This shaft joins a robot's hand to the pulley that steers it, and brings vacuum to the hand. Heights are from the lower face of the lower wrist bearing.

- Two bearings, 30 × 42 × 7 mm, fill heights 0 to 14. Their inner rings must be clamped between shaft and pulley.
- Below: the pulley's collar bears on the lower ring. Its 30.04 mm socket has its floor at -3. Four M3 screws on a 21 mm circle.
- Above: the hand has a 34 mm recess with its floor at 20. Four M4 screws on a 22 mm circle, 45° off the pulley's.
- A fixed ring with a 35 mm bore surrounds the shaft from 15 to 17.5. Leave a narrow gap, without contact.
- Vacuum enters through a still nose, 7.5 mm in diameter, that reaches up to 6.5. Its O-ring, at height 4, runs in an 8 mm bore. The joint with the hand must also seal.
- Payload moment 2.1 N m. 300 a year.

The shaft turns on an O-ring, so it is 304 stainless: smooth, hard enough and safe in vacuum without a coating. Journal, collar and swivel bore are turned in one chucking, so that they share an axis.

A 30 mm journal carries the bearings. Above them a 33.96 mm collar, 6 mm high, rests on the upper inner ring, runs through the fixed ring with a gap of 0.5 mm, and fits the hand's recess. The lower end stops at -2.4, 0.6 mm short of the pulley's floor. The M3 screws therefore clamp the inner rings and not the shaft's end.

The 8 mm bore is 11 mm deep, past the nose's tip, with a 20° lead-in for the O-ring. A 3 mm hole leads on to the top, where a recess 8.5 mm wide and 1.2 mm deep holds a 1.5 mm O-ring, squeezed by a fifth against the hand. Both sets of threads are blind and stay clear of the vacuum.

CAD program (FreeCAD, mm):

```python
"""Upper wrist shaft. Its lower end is z = 0, which lies 2.4 below the lower face of the lower bearing."""

import math
import FreeCAD as App
import Part
from FreeCAD import Vector

FIT = 0.04
CLAMP_GAP = 0.6  # a shaft ends short of its pulley, so that the screws clamp the inner rings
PITCH = {2: 0.4, 2.5: 0.45, 3: 0.5, 4: 0.7, 5: 0.8, 6: 1, 8: 1.25}


def polar(radius, angles):
    return [(radius * math.cos(math.radians(a)), radius * math.sin(math.radians(a))) for a in angles]


def circle_of(pcd, count, start=0):
    return polar(pcd / 2, [start + 360 * k / count for k in range(count)])


REGISTER = 1
LINK_Z = 585
LINK_H = 46
ELBOW_GAP = 5
SHOULDER_STEP = 4
JOURNAL_PILOT = 3
WRIST_SWIVEL_L = 11
FORE_H = 30
FORE_Z = LINK_Z + LINK_H + ELBOW_GAP
WRIST_BEARING = (30, 42, 7)
WRIST_SEAT = 15
WRIST_PULLEY_SCREWS = circle_of(21, 4)
HAND_SCREWS = circle_of(22, 4, 45)
SWIVEL_D = 8
SEAL_BORE, SEAL_CORD, SEAL_DEPTH = 5.5, 1.5, 1.2
UPPER_Z = 670
UP = Vector(0, 0, 1)
DOWN = Vector(0, 0, -1)


def spots(points, level):
    """Places on the face at level."""
    return [Vector(x, y, level) for x, y in points]


def drill(shape, places, way, d, depth, point=False):
    """Drills into the face that looks that way."""
    for p in places:
        shape = shape.cut(Part.makeCylinder(d / 2, depth, p, way * -1))
        if point:
            shape = shape.cut(Part.makeCone(d / 2, 0, 0.3 * d, p - way * depth, way * -1))
    return shape


def tap(shape, places, way, m, depth):
    """A blind thread, its core drilled two pitches further."""
    shape = drill(shape, places, way, m - PITCH[m], depth + 2 * PITCH[m], point=True)
    return drill(shape, places, way, m, depth)


def disc(d, z0, z1):
    return Part.makeCylinder(d / 2, z1 - z0, Vector(0, 0, z0))


def lead_in(shape, size, *circles):
    """Chamfers the circular edges given as (diameter, height)."""
    edges = [e for e in shape.Edges if isinstance(e.Curve, Part.Circle)
             and any(abs(2 * e.Curve.Radius - d) < 0.01 and abs(e.Curve.Center.z - z) < 0.01 for d, z in circles)]
    return shape.makeChamfer(size, edges)


def swivel_bore(shape, places, way, depth):
    """Bored for a stem's O-ring, with a lead-in of 20 degrees."""
    shape = drill(shape, places, way, SWIVEL_D, depth, point=True)
    for p in places:
        shape = shape.cut(Part.makeCone(SWIVEL_D / 2 + math.tan(math.radians(20)), SWIVEL_D / 2, 1, p, way * -1))
    return shape


WRIST_SHAFT_Z = WRIST_SEAT - JOURNAL_PILOT + CLAMP_GAP
hand_z = UPPER_Z

bore, seat = WRIST_BEARING[0], hand_z - FORE_Z - WRIST_SHAFT_Z
top = seat + REGISTER

shaft = disc(bore, 0, top)
shaft = shaft.fuse(disc(bore + SHOULDER_STEP - FIT, FORE_H - REGISTER - WRIST_SHAFT_Z, top)).removeSplitter()
shaft = lead_in(shaft, 0.3, (bore, 0), (bore + SHOULDER_STEP - FIT, top))
shaft = swivel_bore(shaft, spots([(0, 0)], 0), DOWN, WRIST_SWIVEL_L)
shaft = shaft.cut(disc(3, 0, top))
shaft = shaft.cut(disc(SEAL_BORE + 2 * SEAL_CORD, top - SEAL_DEPTH, top))
shaft = tap(shaft, spots(WRIST_PULLEY_SCREWS, 0), DOWN, 3, 6)
shaft = tap(shaft, spots(HAND_SCREWS, top), UP, 4, 6.5)

result = shaft.removeSplitter()
Part.show(result)
```
